The open rear end of a servo motor's encoder housing needs a lid that fitters can remove for service.

- Datum: the housing's end face, z = 0, outwards.
- The housing has an 85 mm square outline with a channel in each corner, and a centring bore 76 H8, 2 mm deep.
- M4 threads, 10 mm deep, lie at (±37.5, ±22.5). The screws are M4 x 10 pan heads, 8 mm across and 3.1 high, and must not stand out at the back.
- Recessed screw heads at (±22.5, ±37.5) take away the housing's face beyond radius 40.7, so any seal must lie inside that.
- Leads loop close to the opening and want a few millimetres more depth.
- It must keep out dust and splashes, and may add at most 10 mm to the motor's length.
- Quantity: 5,000 a year.

A shallow lid with pockets and a hollow back comes out of a die almost finished, so it is cast in A380, and only its joint side is milled.

It is 6.5 mm thick. The back is hollowed to 71 mm diameter, leaving a 2.5 mm wall and 4 mm of extra depth for the leads. A spigot of 75.94 mm, 1.5 high, centres it in the housing.

The side lobes are cut down to 2.5 mm under the screw heads. A head then ends at z = 5.6, below the rear face, and 7.5 mm of screw enters the housing.

An O-ring groove lies between radii 38.25 and 40.25, just inside the recessed heads. It is 1.15 mm deep for a 1.5 mm cord. Where it passes the screw pockets, 1.35 mm of metal remains. Sides lean 2° for release, and the rear edge is rounded to 0.8 mm.

The model, in CadQuery:

```python
"""Rear cover."""

import math
import cadquery as cq

SIDE = 85
HALF = SIDE / 2
CHANNEL_MOUTH = 27
CHANNEL_LEAN = 12
CHANNEL_R = 5
LOBE_R = 4
LOBE_OUT, LOBE_ASIDE = 37.5, 22.5
SCREW_PLACES = [(a * LOBE_OUT, b * LOBE_ASIDE) for a, b in ((1, 1), (-1, 1), (-1, -1), (1, -1))]
M4_CLEAR = 4.5
COVER_L = 6.5
DRAFT, CORE_DRAFT = 1, 2.5
STOCK = 0.5
WALL = 2.5
EDGE = 0.3
REGISTER_D = 76
SPIGOT_D, SPIGOT_H, SPIGOT_BORE = REGISTER_D - 0.06, 1.5, 71  # H8/f8
O_RING_BORE, O_RING_CORD = 77, 1.5
O_GROOVE_D, O_GROOVE_W, O_GROOVE_DEPTH = O_RING_BORE + O_RING_CORD, 2, 1.15
COVER_POCKET_FLOOR, COVER_POCKET_W, COVER_EDGE_R = 2.5, 8.4, 0.8


def slope(angle):
    return math.tan(math.radians(angle))


def body_section():
    root = (CHANNEL_MOUTH + HALF * slope(CHANNEL_LEAN)) / (1 + slope(CHANNEL_LEAN))
    channel = [(HALF, CHANNEL_MOUTH), (root, root), (CHANNEL_MOUTH, HALF)]
    corners = (
        channel
        + [(-y, x) for x, y in channel]
        + [(-x, -y) for x, y in channel]
        + [(y, -x) for x, y in channel]
    )
    reach = root + 1
    return (
        cq.Sketch()
        .polygon(corners + corners[:1])
        .vertices(">X or <X or >Y or <Y")
        .fillet(LOBE_R)
        .reset()
        .vertices(cq.selectors.BoxSelector((-reach, -reach, -1), (reach, reach, 1)))
        .fillet(CHANNEL_R)
        .reset()
    )


def rear_cover_casting():
    """As cast, parted at its joint face."""
    casting = (
        cq.Workplane("XY", origin=(0, 0, -STOCK))
        .placeSketch(body_section())
        .extrude(COVER_L + STOCK, taper=DRAFT + 1)
        .faces(">Z")
        .edges()
        .fillet(COVER_EDGE_R)
    )
    # the side lobes are cut down for the screw heads
    pocket_section = (
        cq.Sketch()
        .push([(x + math.copysign(COVER_POCKET_W, x), y + math.copysign(COVER_POCKET_W, y)) for x, y in SCREW_PLACES])
        .rect(3 * COVER_POCKET_W, 3 * COVER_POCKET_W)
        .reset()
        .vertices()
        .fillet(COVER_POCKET_W / 2)
        .reset()
    )
    pockets = (
        cq.Workplane("XY", origin=(0, 0, COVER_POCKET_FLOOR))
        .placeSketch(pocket_section)
        .extrude(COVER_L, taper=-CORE_DRAFT)
    )
    return casting.cut(pockets)


# the joint face is milled flat, with the spigot standing on it
joint_stock = cq.Workplane("XY").rect(2 * SIDE, 2 * SIDE).extrude(-2 * STOCK)
spigot = (
    cq.Workplane("XY")
    .circle(SPIGOT_D / 2)
    .extrude(-SPIGOT_H)
    .faces("<Z")
    .edges()
    .chamfer(EDGE)
)

mouth, floor = -SPIGOT_H - STOCK, COVER_L - WALL
bore = (
    cq.Workplane("XZ")
    .polyline([(0, mouth), (SPIGOT_BORE / 2, mouth), (SPIGOT_BORE / 2 - 0.4, floor), (0, floor)])
    .close()
    .revolve(360, (0, 0, 0), (0, 1, 0))
    .faces(">Z")
    .edges()
    .fillet(1.5)
)

o_ring_groove = (
    cq.Workplane("XY")
    .circle((O_GROOVE_D + O_GROOVE_W) / 2)
    .circle((O_GROOVE_D - O_GROOVE_W) / 2)
    .extrude(O_GROOVE_DEPTH, both=True)
)

screw_holes = cq.Workplane("XY").pushPoints(SCREW_PLACES).circle(M4_CLEAR / 2).extrude(COVER_L)

result = (
    rear_cover_casting()
    .cut(joint_stock)
    .union(spigot)
    .cut(bore)
    .cut(o_ring_groove)
    .cut(screw_holes)
)
```
